A 200-step motor drives a photometer's wavelength through this part and a brass nut, M8 × 1 and 16 mm long, where each millimetre of nut travel is 26.8 nm and a full step should be under 0.2 nm. Measured from the inner face of the thrust bearing, toward the motor come that bearing, 4.5 mm long, a wave washer 0.5 mm high that pulls with 9 N, and a coupling hub of 5 mm bore from 5 to 14.5 mm, with an M3 set screw at 9.5 mm; the other way, a second bearing begins at 60 mm. Both bearings measure 4.985 mm inside when fitted, the nut must run up to both their faces, the motor gives at most 70 N mm, the air is at 5 to 40 °C and may be damp, and 1,500 are needed a year.

With a 1 mm lead, a full step moves the nut 1 / 200 mm, which is 26.8 / 200 = 0.13 nm. The screw is turned from 303 stainless, which cuts cleanly and needs no coating that would wear off in the nut.

Both journals are 4.94 mm, for 0.045 mm of clearance. The one toward the motor is 14 mm long and passes through bearing and washer into the hub. A ground flat over its first 7 mm takes the coupling's set screw. The shoulder behind it is held against the thrust bearing by the washer, and that fixes the screw lengthwise. The far shoulder stops 0.5 mm short of its bearing, so the screw can expand.

Next to the thrust shoulder is a 3 mm relief of 6.5 mm diameter. It lets the threading tool run out, and it is smaller than the nut's bore, so the nut can reach the bearing's face. There the nut still has 13 of its 16 mm on the thread.

The model, in build123d:

```python
"""Lead screw. z runs from its motor end, away from the motor; the thrust bearing's inner face is at z = 14."""

from build123d import *

ADD = Mode.ADD
CUT = Mode.SUBTRACT
JOURNAL_L = 14
FLAT = 2.1


def pull(sketch, amount, draft=0, mode=ADD, on=Plane.XY):
    """Extrudes a sketch from a plane; it narrows by the draft on its way."""
    solids = [Solid.extrude(face, (0, 0, amount)) for face in sketch.faces()]
    if draft:
        solids = [s.draft([f for f in s.faces() if abs(f.normal_at().Z) < 0.5], Plane.XY, draft if amount > 0 else -draft) for s in solids]
    add([on * s for s in solids], mode=mode)


def prism(points, z0, z1, draft=0, r=0, grow=0, mode=ADD, on=Plane.XY):
    with BuildSketch() as s:
        Polygon(*points, align=None)
        if grow:
            offset(amount=grow, kind=Kind.INTERSECTION)
        if r:
            fillet(s.vertices(), r)
    pull(s.sketch, z1 - z0, draft, mode, on.offset(z0))


def block(x0, x1, y0, y1, *args, **more):
    prism([(x0, y0), (x1, y0), (x1, y1), (x0, y1)], *args, **more)


def turned(profile):
    """Revolves a list of (diameter, z) about z."""
    with BuildSketch(Plane.XZ) as s:
        Polygon((0, profile[0][1]), *[(d / 2, z) for d, z in profile], (0, profile[-1][1]), align=None)
    revolve(s.sketch, Axis.Z)


LEAD_SCREW = [(4.4, 0), (4.94, 0.3), (4.94, JOURNAL_L), (6.5, JOURNAL_L), (6.5, 17), (8, 17), (8, 72.7), (6.4, 73.5), (4.94, 73.5), (4.94, 77.7), (4.4, 78)]

with BuildPart() as p:
    turned(LEAD_SCREW)  # M8 x 1
    block(FLAT, 4, -3, 3, 0, JOURNAL_L / 2, mode=CUT)

result = p.part
```
